- Needed: 1,000 a year, for a small robot arm used indoors.
- Job: steady the free front end of the servo that turns the arm, and carry a circuit-board plate behind it.
- Datum: table top and the servo's vertical axis.
- Servo: 24.7 mm wide, front end 10.1 ahead of the axis, its upright front corners bevelled by 2.6. It reacts with up to 2.94 N m about that axis.
- Housing behind the servo: 35 wide, narrowing forward from 32.3 behind the axis to 27.8 wide at 27, rear face 61.2 behind the axis, ledge at height 38.3. The part drops on from above. Pilot holes for 2 mm tapping screws, 6 long, are in both sides, 49.8 behind, 48 high.
- Board plate: dovetail 15.8 wide at the neck, 18.2 at the foot, 3.4 deep, 18 long, centred at height 49.7. It slides in from one side and has a 0.6 mm catch, 13 above its middle and 11 toward the side that it enters from.
- A wedge-shaped web turns 113° each way round the front, at heights 33 to 61. It is 22.8 from the axis at its middle and 40 at 20.5 to each side.
- One flat three-wire cable, 2 mm wires, climbs the side.

The part is a closed strap round servo and housing. It is PLA, printed standing on its lower rim, so that the layers run round the strap and the servo's sideways push doesn't pull them apart.

The strap's front wall is 3.35 mm thick, and its outer corners stay within 20 mm of the axis, clear of the turning web. In front it ends at height 57.9; behind, a higher crown reaches 69.3. There is 0.25 mm of play a side, so that it drops on by hand.

The rear wall is 4.55 mm thick and takes the dovetail groove. The groove is open on one side and blind on the other, so the plate stops in the middle. A notch beside it receives the catch.

Two hooks on one flank hold the cable behind the web's end position. They and the lip of the groove need print supports.

The model, in FreeCAD:

```python
"""Base holder."""

import math
import FreeCAD as App
import Part
from FreeCAD import Vector

THROUGH = 60  # length of a cut that runs out of its piece
SERVO_NOSE = -10.1
SERVO_WIDTH = 24.7
M2_HOLE, M2_SINK, M2_FLOOR = 2.2, 4.2, 1.8  # leaves two diameters of thread in the plastic
FIT, SLIDE, LEAD_IN = 0.2, 0.25, 0.5  # play at the catch, play a side round servo and housing, and bevels
CRUSH_RIB = 1
EDGE_R = 4
CLIP_LENGTH = 10.2
CLIP_HOOK = (5, 4), (0.9, 4), (0.9, 2.6), (3.3, 2.6), (3.9, 2)
BASE_BACK = 61.2
LEDGE_Z = 38.3
TOWER_CREASE = 38.3
HEAD_HALF = 17.5
HOLDER_FRONT, HOLDER_BACK, HOLDER_HALF, STRAP_HALF = -13.7, 66, 22, 14.6
STRAP_TOP, HOLDER_TOP = 57.9, 69.3
HOLDER_ROOM = (-6, SERVO_WIDTH / 2 + SLIDE), (27, 17.2), (27, 14.1), (32.2, HEAD_HALF + SLIDE), (BASE_BACK + SLIDE, HEAD_HALF + SLIDE)
HOLDER_CROWN = (31.4, 17), (31.4, 18.4), (33.5, 19.4), (TOWER_CREASE, HOLDER_HALF)
HOLDER_SCREW_X, HOLDER_SCREW_Z, HOLDER_CLIP_X = 49.8, 48, 26.3
PLATE_Z = 49.7
PLATE_SIZE = (51, 42, 4)
DOVETAIL_NECK, DOVETAIL_FOOT, DOVETAIL_DEPTH, DOVETAIL_LENGTH = 15.8, 18.2, 3.4, 18
TONGUE_X = (-11, 9)
TONGUE_Y = 13
TONGUE_SIZE = (5, 2.8)
BARB, BARB_LAND, BARB_LEAD = 0.6, 1, 25  # square ledge, crest, and angle of the lead-in
PLATE_AT = App.Placement(Vector(HOLDER_BACK, 0, PLATE_Z), App.Rotation(Vector(0, 1, 0), Vector(0, 0, 1), Vector(1, 0, 0)))


def both_sides(half):
    """A closed outline from its half at +y."""
    return [*half, *[(x, -y) for x, y in reversed(half)]]


def closed_wire(points):
    return Part.makePolygon([*points, points[0]])


def prism(half, z, height):
    """An upright block on the outline with that half."""
    points = [Vector(x, y, z) for x, y in both_sides(half)]
    return Part.Face(closed_wire(points)).extrude(Vector(0, 0, height))


def teardrop(d):
    """A hole that prints without support, its point along +x."""
    r = d / 2
    flat = r / math.sqrt(2)
    start, end, tip = Vector(flat, flat, 0), Vector(flat, -flat, 0), Vector(2 * flat, 0, 0)
    arc = Part.Arc(start, Vector(-r, 0, 0), end).toShape()
    return Part.Face(Part.Wire([arc, Part.makeLine(end, tip), Part.makeLine(tip, start)]))


def screw_hole(d, sink, floor):
    """A counterbored hole that runs up from the clamped face at z = 0."""
    counterbore = teardrop(sink).translated(Vector(0, 0, floor)).extrude(Vector(0, 0, THROUGH / 2))
    return Part.makeCylinder(d / 2, floor).fuse(counterbore)


def cable_clip(foot, length=CLIP_LENGTH, root=1):
    """Two facing hooks on the face z = 0, for a flat cable that runs along x."""
    outline = [(foot, -root), (foot, 0), *CLIP_HOOK, (CLIP_HOOK[-1][0], -root)]
    points = [Vector(-length / 2, y, z) for y, z in outline]
    hook = Part.Face(closed_wire(points)).extrude(Vector(length, 0, 0))
    top = CLIP_HOOK[0][1]
    hook = hook.makeFillet(0.6, [e for e in hook.Edges if e.CenterOfMass.z > top - 0.01 and e.BoundBox.XLength > length / 2])
    return hook.fuse(hook.mirror(Vector(0, 0, 0), Vector(0, 1, 0)))


def holder_screw_places(y):
    return [
        App.Placement(
            Vector(HOLDER_SCREW_X, side * y, HOLDER_SCREW_Z),
            App.Rotation(Vector(0, 0, 1), Vector(side, 0, 0), Vector(0, side, 0)),
        )
        for side in (1, -1)
    ]


def dovetail(y, play=0):
    """The joint between holder and board plate, in the holder's side view at that y, with its mouth at the holder's back."""
    neck, foot = DOVETAIL_NECK / 2 + play, DOVETAIL_FOOT / 2 + play
    half = [(0, neck), (-1, neck), (CRUSH_RIB - DOVETAIL_DEPTH, foot), (-DOVETAIL_DEPTH - play, foot)]
    return closed_wire([Vector(HOLDER_BACK + x, y, PLATE_Z + z) for x, z in both_sides(half)])


def barb(play=0):
    """The barb on the plate's tongue, in the plate's coordinates; with play, its notch in the holder."""
    height, root = BARB + play, PLATE_SIZE[2] - TONGUE_SIZE[1]
    start = TONGUE_X[0] - play / 2
    crest = start + BARB_LAND + 2 * play
    half_width = TONGUE_SIZE[0] / 2 + 2 * play
    outline = [(start, root), (start, -height), (crest, -height), (crest + (height + root) / math.tan(math.radians(BARB_LEAD)), root)]
    points = [Vector(x, TONGUE_Y - half_width, z) for x, z in outline]
    return Part.Face(closed_wire(points)).extrude(Vector(0, 2 * half_width, 0))


flank = Vector(TOWER_CREASE - HOLDER_FRONT, STRAP_HALF - HOLDER_HALF, 0)

holder = prism([(HOLDER_FRONT, STRAP_HALF), (TOWER_CREASE, HOLDER_HALF), (HOLDER_BACK, HOLDER_HALF)], LEDGE_Z, HOLDER_TOP - LEDGE_Z)
holder = holder.makeFillet(EDGE_R, [e for e in holder.Edges if e.CenterOfMass.x < HOLDER_FRONT + 0.01 and e.BoundBox.ZLength > FIT])
holder = holder.makeChamfer(LEAD_IN, [e for e in holder.Edges if e.BoundBox.ZLength < FIT])

# the strap is lower than the crown
step = Part.makeBox(THROUGH, 2 * THROUGH, THROUGH, Vector(TOWER_CREASE - THROUGH, -THROUGH, STRAP_TOP))
step = step.makeFillet(EDGE_R, [e for e in step.Edges if e.CenterOfMass.x > TOWER_CREASE - 0.01 and e.CenterOfMass.z < STRAP_TOP + 0.01])
holder = holder.cut(step)
holder = holder.fuse(prism(HOLDER_CROWN, STRAP_TOP, HOLDER_TOP - LEAD_IN - STRAP_TOP)).removeSplitter()

room = [(SERVO_NOSE - SLIDE, HOLDER_ROOM[0][1] - 2), (SERVO_NOSE + 2, HOLDER_ROOM[0][1]), *HOLDER_ROOM]
holder = holder.cut(prism(room, LEDGE_Z, THROUGH))

slot = Part.Face(dovetail(DOVETAIL_LENGTH / 2)).extrude(Vector(0, -THROUGH, 0))
holder = holder.cut(slot)
mouth = Part.makeLoft([dovetail(2 * LEAD_IN - HOLDER_HALF), dovetail(-HOLDER_HALF, LEAD_IN)], True, True)
holder = holder.cut(mouth)
holder = holder.cut(barb(FIT).transformed(PLATE_AT.toMatrix()))

for place in holder_screw_places(HEAD_HALF + SLIDE):
    holder = holder.cut(screw_hole(M2_HOLE, M2_SINK, M2_FLOOR).transformed(place.toMatrix()))

clip_at = Vector(HOLDER_FRONT, -STRAP_HALF, HOLDER_SCREW_Z + 1.3) + flank * ((HOLDER_CLIP_X - HOLDER_FRONT) / flank.x)
flank.normalize()
clip_place = App.Placement(clip_at, App.Rotation(Vector(0, 0, 1), Vector(-flank.x, -flank.y, 0), Vector(flank.y, -flank.x, 0)))
holder = holder.fuse(cable_clip(foot=6).transformed(clip_place.toMatrix())).removeSplitter()

result = holder
Part.show(result)
```
